Needed: 1,000 a year of the part that closes the inner side of a robot's motor wheel. It turns with the wheel, carries one of its two bearings and passes on the brake's torque. Datum: the wheel's mid-plane, z outward, so the inner side is negative.

- Wheel shell: face at z −21, 156 mm outside, 138 mm bore, six M4 threads on a 147 mm circle.
- Bearing 6005 (47 mm outside, 12 wide) from z −31 to −19. Its inner ring stands still; it bears up to 1,050 N.
- Shaft seal 25 × 40 × 7, inward of the bearing.
- Brake disc: 4 mm thick, z −32 to −28, with a hexagonal hole 54.1 mm across flats. It must slide, and transmits 30 N m.
- Fixed brake body: 63 mm bore; its face is at z −26 out to 67 mm radius.
- Dusty floors.

Bearing, seal and wheel shell must share one axis, so spigot, bearing seat and seal seat are turned in one chucking. The material is 6061-T6, anodised.

The load stands still while the outer ring turns, so that ring would creep in a loose seat. The seat is therefore cut for a press fit at 46.98 mm. When 40 °C warmer, the aluminium outgrows the steel ring by 0.02 mm, which uses up that fit, so the ring is also set in retaining compound. The seal sits behind it in a 40 mm seat.

A 3 mm flange rests on the shell's face, and a 2 mm spigot centres it in the bore. The flange's back lies at z −24, clear of the brake by 2 mm.

The 60 mm boss passes through the brake's bore. It is milled to a hexagon 54 mm across flats, on which the disc slides. That leaves 3.5 mm of wall over the bearing. The 30 N m loads the flats with about 15 MPa on average, low for this alloy. Six 4.5 mm holes take the screws.

CAD program (build123d, mm):

```python
"""Hub cover."""

import math
from build123d import *

CLEAR = {3: 3.4, 4: 4.5, 5: 5.5, 6: 6.6, 8: 9, 10: 11}
HUB_R = 78
HUB_IN = -21
ROTOR_R = 69
LID_BEARING_R = 23.49
BEARING_W = 12
BEARING_IN = -31
SEAL_R, SEAL_Z, LID_FACE, LID_BOSS_R, LID_SCREW_R = 20, -39, -24, 30, 73.5  # seat for a 25 x 40 x 7 seal
LID_HEX, LID_HEX_END = 54, -25  # the hexagon that drives the brake's disc
FIT = 0.05  # off the spigot's diameter, so that it slides into the wheel shell's bore


def turned(*points):
    """A solid of revolution about z, from (radius, z) corners."""
    with BuildPart(mode=Mode.PRIVATE) as body:
        with BuildSketch(Plane.XZ):
            with BuildLine():
                Polyline(*points, close=True)
            make_face()
        revolve(axis=Axis.Z)
    return body.part


LID_IN = BEARING_IN + BEARING_W
LID_SCREWS = [(LID_SCREW_R * math.cos(math.radians(a)), LID_SCREW_R * math.sin(math.radians(a))) for a in range(30, 360, 60)]
LID_OUTSIDE = [(LID_BOSS_R - 1, SEAL_Z), (LID_BOSS_R, SEAL_Z + 1), (LID_BOSS_R, LID_FACE), (HUB_R - 0.5, LID_FACE), (HUB_R, LID_FACE + 0.5)]
LID_SPIGOT = [(ROTOR_R - FIT / 2 - 0.5, LID_IN), (ROTOR_R - FIT / 2, LID_IN - 0.5), (ROTOR_R - FIT / 2, HUB_IN), (HUB_R, HUB_IN)]
LID_INSIDE = [(LID_BEARING_R + 0.5, LID_IN), (LID_BEARING_R, LID_IN - 0.5), (LID_BEARING_R, BEARING_IN), (SEAL_R, BEARING_IN), (SEAL_R, SEAL_Z + 0.5), (SEAL_R + 0.5, SEAL_Z)]

with BuildPart() as lid:
    add(turned(*LID_OUTSIDE, *reversed(LID_SPIGOT), *LID_INSIDE))
    with BuildSketch(Plane.XY.offset(SEAL_Z)):
        Circle(LID_BOSS_R + 5)
        RegularPolygon(LID_HEX / 2, 6, major_radius=False, mode=Mode.SUBTRACT)
    extrude(amount=LID_HEX_END - SEAL_Z, mode=Mode.SUBTRACT)
    with Locations(*LID_SCREWS):
        Hole(CLEAR[4] / 2)

result = lid.part
```
